The motor room in the port stern of a small boat needs a lid that keeps out rain and spray and carries a solar panel of about 0.2 kg on four posts. Take x from the transom, ahead negative, and y from the hull's centre, inboard positive. The lid lies inside a bulwark 6 mm within a gunwale arc of 1,010 mm radius, which is widest, 103 mm from the centre, at x = -215. The bulwark also crosses the stern, with its inner face at x = -6. Ahead, the lid ends at x = -168 against a hatch. Below it are a foam gasket and nine M3 inserts, 13 mm inside the gunwale at x -13, -86 and -159, and at (-13, 0) and (-159, ±26). The posts take M4 screws at x = -30 and -122, y = ±36. An M16 socket stands at (-62, 45), an M10 socket at (-45, 0) and an M12 vent at (-85, 0). Summer sun and cold water follow each other. Ten a year.

Everything on this lid is a hole in a flat plate, so I cut it by laser from 3 mm tinted acrylic, with no second operation.

Acrylic moves with heat: 190 mm x 0.00007 x 40 K is about 0.5 mm across the width. The outline therefore stays 0.5 mm clear of the bulwark on each side, and the M3 screws get 4 mm holes. Nine of them, at most 74 mm apart along the sides, keep the gasket pressed. Acrylic cracks under a tight screw head, so they go in lightly over wide nylon washers.

The sockets and the vent get holes 0.2 mm over their threads, 16.2, 10.2 and 12.2 mm, because they seal on their own flanges. The posts' M4 screws come up from below through 4.5 mm holes.

The model, in build123d:

```python
"""Port afterdeck."""

import math
from build123d import *

PORT, STARBOARD = -1, 1
SIDES = (PORT, STARBOARD)
M4_CLEAR = 4.5
GUNWALE = (-215, 103, 1010)
STEM_R = 3
SPLIT_X = -330
BULKHEAD_X = -168
ENTRY_Y = 45
RIM = 6
DECK_T = 3
DECK_GAP = 0.5
SCREW_INSET = 13
STEM_SCREW_X = -622
DECK_CLEAR = 4
SEAMS = (SPLIT_X, BULKHEAD_X)
SEAM_SCREW = 9
SEAM_SCREWS_Y = 26
RAIL_X = (-365, -563)
RAIL_SCREWS = 4
VENTS_X = (-85, -480)
VENT_HOLE = 12.2
LINK_AT = (-62, ENTRY_Y)
AFT_SOCKET_AT = (-45, 0)
M12_PLUG, M8_PLUG = (12, 16, 1.5, 20, 15, 27, 34), (8, 10, 0.75, 13, 10, 16, 22)
HOLE_PLAY = 0.2
POSTS_AT = [(x, y) for x in (-122, -30) for y in (-36, 36)]
POD_X = -542
STUB_X = POD_X + 2


def half_breadth(x, inset=0):
    """Half the hull's breadth at the gunwale."""
    widest, half, radius = GUNWALE
    return half - radius + math.sqrt((radius - inset) ** 2 - (x - widest) ** 2)


def spaced(first, last, count):
    return [first + (last - first) * k / (count - 1) for k in range(count)]


def inboard(side, place):
    """A place on one hull's deck, about that hull's middle."""
    return place[0], -side * place[1]


RAIL_A, RAIL_B = (Vector(x, half_breadth(x, SCREW_INSET)) for x in RAIL_X)
RAIL_HOLES = spaced(RAIL_A, RAIL_B, RAIL_SCREWS)
SIDE_SCREWS_X = [*spaced(-SCREW_INSET, BULKHEAD_X + SEAM_SCREW, 3), *spaced(BULKHEAD_X - SEAM_SCREW, SPLIT_X + SEAM_SCREW, 4), SPLIT_X - SEAM_SCREW]
SIDE_SCREWS = [Vector(x, half_breadth(x, SCREW_INSET)) for x in SIDE_SCREWS_X]
CROSS_SCREWS = [Vector(x + way * SEAM_SCREW, SEAM_SCREWS_Y) for x in SEAMS for way in (-1, 1)]
DECK_HOLES = [(p.X, s * p.Y) for s in SIDES for p in SIDE_SCREWS + CROSS_SCREWS + RAIL_HOLES] + [(-SCREW_INSET, 0), (STUB_X, 0), (STEM_SCREW_X, 0)]


def waterline(line, inset=0, transom=None):
    """The hull's outline at one height, drawn in by inset."""
    widest, half, radius = line
    reach, stern = radius - inset, -(inset if transom is None else transom)
    stem = (widest - math.sqrt(reach ** 2 - (radius - half) ** 2), 0)
    corner = half - radius + math.sqrt(reach ** 2 - (stern - widest) ** 2)
    with BuildSketch() as outline:
        with BuildLine():
            Line((stern, -corner), (stern, corner))
            RadiusArc((stern, corner), stem, -reach)
            RadiusArc(stem, (stern, -corner), -reach)
        make_face()
        fillet(outline.vertices().sort_by(Axis.X)[0], STEM_R)
    return outline.sketch


def deck(fore, aft, holes=()):
    """A length of deck, with its screw holes and others: (place, diameter)."""
    with BuildPart() as plate:
        with BuildSketch():
            add(waterline(GUNWALE, RIM + DECK_GAP))
            with Locations(((fore + aft) / 2, 0)):
                Rectangle(aft - fore - 2 * DECK_GAP, 2 * GUNWALE[1], mode=Mode.INTERSECT)
            for place, d in [*holes, *[(p, DECK_CLEAR) for p in DECK_HOLES if fore < p[0] < aft]]:
                with Locations(place):
                    Circle(d / 2, mode=Mode.SUBTRACT)
        extrude(amount=DECK_T)
    return plate.part


def socket_hole(side, place, kind):
    return inboard(side, place), kind[1] + HOLE_PLAY


side = PORT

result = deck(BULKHEAD_X, 0, [socket_hole(side, LINK_AT, M12_PLUG), socket_hole(side, AFT_SOCKET_AT, M8_PLUG), ((VENTS_X[0], 0), VENT_HOLE),
                            *[(p, M4_CLEAR) for p in POSTS_AT]])
```
